- Holds the fixed ring gear of a wheel's planetary set on the axle's spindle, inside the turning wheel hub, in oil.
- Datum: the back of the outer wheel bearing's inner ring (bore 170); distances run outward.
- The spindle has a spline, module 3 with 52 teeth, from 19 to 47 mm.
- A nut, 180 across and 24 thick, bears at 53 mm. Its force must reach the bearing ring, to set the play.
- The ring gear seats at 80 mm: 374 outside, centred in a 326 bore, with 16 M12 threads on a 345 circle, for screws of class 12.9.
- Planet pin heads turn out to 144 mm radius and come in to 80.5 mm.
- Everything passes through the wheel hub's 380 mm mouth.
- Oil has to reach the bearing.
- Torque: 18 kN m at peak. 160 a year.

The part is a dish: small at the spline, wide at the gear. Sand cast in ductile iron round a core, it comes near its shape, but with draft and rounded corners. The model has neither, so the casting is turned all over before the spline and holes are cut.

The torque enters at the 345 circle with 18 kN m/0.1725 m = 104 kN, or 6.5 kN for each of 16 screws, which friction can hold. It leaves through the spline, 28 mm long and about 6 high on 52 teeth, at some 26 MPa.

A boss 198 across stands against the bearing ring, and the nut presses on the other side of the same metal, so the clamping force runs almost straight through. The 300 mm recess takes the nut and clears the pin heads. A 3 mm spigot centres the gear. The rim is 374 across and passes the hub's mouth with 3 mm all round. Six 20 mm holes through the web let oil through to the bearing.

The model, in CadQuery:

```python
"""Ring hub. z runs outward along the wheel's axis; the brief's datum, the back of the bearing's inner ring, is z = 465."""

import math
import cadquery as cq

CLEAR = {3: 3.4, 6: 6.6, 8: 9, 10: 11, 12: 13.5, 14: 15.5, 16: 17.5, 20: 22, 24: 26}
LEAD_IN = 1
PILOT_PLAY = 0.3
OUTER_BEARING, OUTER_AT = (170, 260, 57, 43), 465  # ISO 355: 32034 X
SPLINE_AT = 484
NUT_AT = 518
SPINDLE_SPLINE = (3, 52)
ROOT_EASE = 0.2
RING_D = 374
RING_AT = 545
RING_PILOT = 326
RING_PCD = 345
RING_BOLTS = 16
RING_HUB_BACK = 490


def flanks(module, teeth, play):
    """For each tooth space of a 20 degree involute internal spline, points up one flank and down the other, eased into the root clearance. A space lies on +x."""
    pitch_r = module * teeth / 2
    base_r = pitch_r * math.cos(math.radians(20))
    low, high = pitch_r - module, pitch_r + 1.1 * module

    def involute(r):
        return math.sqrt((r / base_r) ** 2 - 1) - math.acos(base_r / r)

    def half(r):
        return (math.pi * module / 2 + play) / (2 * pitch_r) + involute(pitch_r) - involute(r)

    flank = [(r, half(r)) for r in (low, (low + high) / 2, high)]
    flank.append((pitch_r + 1.25 * module, half(high) - ROOT_EASE * module / high))

    def at(r, a):
        return (r * math.cos(a), r * math.sin(a))

    spaces = []
    for k in range(teeth):
        middle = k * math.tau / teeth
        up = [at(r, middle - a) for r, a in flank]
        down = [at(r, middle + a) for r, a in reversed(flank)]
        spaces.append((up, down))
    return spaces


def inner_gear(workplane, module, teeth, play):
    """The opening of an internal gear or spline."""
    spaces = flanks(module, teeth, play)
    opening = workplane.moveTo(*spaces[0][0][0])
    for k, (up, down) in enumerate(spaces):
        if k:
            opening = opening.lineTo(*up[0])
        opening = (
            opening.threePointArc(up[1], up[2])
            .lineTo(*up[3])
            .lineTo(*down[0])
            .lineTo(*down[1])
            .threePointArc(down[2], down[3])
        )
    return opening.close()


RING_HUB_BOSS = OUTER_BEARING[0] + 28
RING_HUB_BORE = SPINDLE_SPLINE[0] * (SPINDLE_SPLINE[1] - 2) - 0.4
RING_HUB_ROOM = 300
OIL_WAY_PCD, OIL_WAYS = 250, 6
OIL_WAY_D = 20


def ring_hub_profile():
    """Half section (r, z)."""
    boss_r, ring_r, pilot_r = RING_HUB_BOSS / 2, RING_D / 2, (RING_PILOT - PILOT_PLAY) / 2
    recess_r, bore_r, room_r = OUTER_BEARING[0] / 2 + 1, RING_HUB_BORE / 2, RING_HUB_ROOM / 2
    front = RING_AT + 3
    outside = [
        (boss_r - LEAD_IN, OUTER_AT),
        (boss_r, OUTER_AT + LEAD_IN),
        (boss_r, RING_HUB_BACK),
        (ring_r - LEAD_IN, RING_HUB_BACK),
        (ring_r, RING_HUB_BACK + LEAD_IN),
        (ring_r, RING_AT - LEAD_IN),
        (ring_r - LEAD_IN, RING_AT),
        (pilot_r, RING_AT),
        (pilot_r, front - LEAD_IN / 2),
        (pilot_r - LEAD_IN / 2, front),
    ]
    inside = [
        (room_r, front),
        (room_r, NUT_AT),
        (bore_r, NUT_AT),
        (bore_r, SPLINE_AT - 2),
        (recess_r, SPLINE_AT - 2),
        (recess_r, OUTER_AT),
    ]
    return outside + inside


def make_ring_hub():
    spline = inner_gear(
        cq.Workplane("XY", origin=(0, 0, OUTER_AT)), *SPINDLE_SPLINE, 0.04
    ).extrude(NUT_AT - OUTER_AT)
    return (
        cq.Workplane("XZ")
        .polyline(ring_hub_profile())
        .close()
        .revolve(360, (0, 0, 0), (0, 1, 0))
        .cut(spline)
        .faces(">Z")
        .workplane(origin=(0, 0, 0))
        .polarArray(RING_PCD / 2, 0, 360, RING_BOLTS)
        .hole(CLEAR[12])
        .faces(">Z")
        .workplane(origin=(0, 0, 0))
        .polarArray(OIL_WAY_PCD / 2, 0, 360, OIL_WAYS)
        .hole(OIL_WAY_D)
    )


result = make_ring_hub()
```
